- Holds down the front edge of a drone's battery tray, which slides in from behind and is then locked at its rear by hand.
- Datum: the tank's flat deck, and on it the line between two M4 threaded inserts, 28 mm to each side of the middle.
- Spacers 8 mm across and 2.5 mm high stand on the inserts.
- The tray is 2 mm sheet, lies on the deck and has open slots that pass the spacers. It moves about 28 mm forward, often pushed in blind by a gloved hand.
- Ahead, the tank's wall rises 15 mm from the line. Behind, the battery packs begin 23 mm from it.
- Load: 60 N upward at the middle, half the packs' pull at 3 g.
- Pesticide, hosing.
- 3,000 a year.

A flat strip on the spacers makes the slot: 2.5 mm for a 2 mm tray, so it slides with 0.5 mm to spare.

I laser-cut it from 2 mm 5052-H32, which bends without cracking and stands the spray once anodised. It is 82 mm wide and 18 mm deep, with two 4.5 mm holes for the M4 screws.

The tray lifts it in the middle of a 56 mm span: 60 x 56 / 4 = 840 N mm. Over a section modulus of 12 mm³ that is 70 MPa, well below the sheet's yield of about 190.

A hand that can't see the slot needs a lead-in, so the rear edge carries a 10 mm lip, bent up by 20 degrees. It reaches about 20 mm behind the screws and stops short of the packs. The front corners are rounded to 4 mm, and the front edge keeps at least 6 mm from the tank's wall.

The lip's two rear corners point at the gloved hand, where square ones could tear a glove wet with pesticide, and at the packs only 3 mm away. So they are rounded to 4 mm as well, and the lip's cut edges are deburred before anodising.

The part in build123d (millimetres):

```python
"""Tray keeper. The tray's front edge slides under it; the lip leads it in.

The origin is midway between the screws on the underside, 2.5 mm above the deck; +y is forward."""

from build123d import *

CLEAR = {3: 3.4, 4: 4.5, 5: 5.5}  # clearance holes
TRAY_T = 2
KEEPER_X = 28
KEEPER_LIP = 10
KEEPER_LIP_ANGLE = 20
X = Vector(1, 0, 0)
CUT = Mode.SUBTRACT


def outline(points, plane=Plane.XY, corner=0):
    with BuildSketch(plane) as sketch:
        Polygon(*points, align=None)
        if corner:
            fillet(sketch.vertices(), corner)
    return sketch.sketch


def rectangle(x0, x1, y0, y1):
    return [(x0, y0), (x1, y0), (x1, y1), (x0, y1)]


def pad(sketch, amount, plane=Plane.XY, taper=0, mode=Mode.ADD):
    """Extrudes a flat sketch, or a list of corners, from a plane; it narrows by taper."""
    flat = outline(sketch) if isinstance(sketch, (list, tuple)) else sketch
    way = plane.z_dir * (1 if amount > 0 else -1)
    faces = [f if f.normal_at().dot(way) > 0 else -f for f in (plane * f for f in flat.faces())]
    return extrude(faces, abs(amount), dir=way, taper=taper, mode=mode)


KEEPER_HALF, KEEPER_W, KEEPER_CORNER = KEEPER_X + 13, 18, 4


def keeper_plan(lip=0):
    """With lip, the flat that is bent up at its rear edge."""
    with BuildSketch() as plan:
        Polygon(*rectangle(-KEEPER_HALF, KEEPER_HALF, -KEEPER_W / 2 - lip, KEEPER_W / 2), align=None)
        fillet(plan.vertices() if lip else plan.vertices().group_by(Axis.Y)[-1], KEEPER_CORNER)
        with Locations((KEEPER_X, 0), (-KEEPER_X, 0)):
            Circle(CLEAR[4] / 2, mode=CUT)
    return plan.sketch


bend = Axis((0, -KEEPER_W / 2, 2 * TRAY_T), -X)
with BuildPart() as keeper:
    pad(keeper_plan(), TRAY_T)
    edge = keeper.faces().sort_by(Axis.Y)[0]
    revolve(edge, bend, KEEPER_LIP_ANGLE)
    extrude(edge.rotate(bend, KEEPER_LIP_ANGLE), KEEPER_LIP)
    rim = keeper.faces().sort_by(Axis.Y)[0].edges().sort_by(Axis.X)
    fillet([rim[0], rim[-1]], KEEPER_CORNER)  # the lip's corners, which point at the hand and the packs

result = keeper.part
```
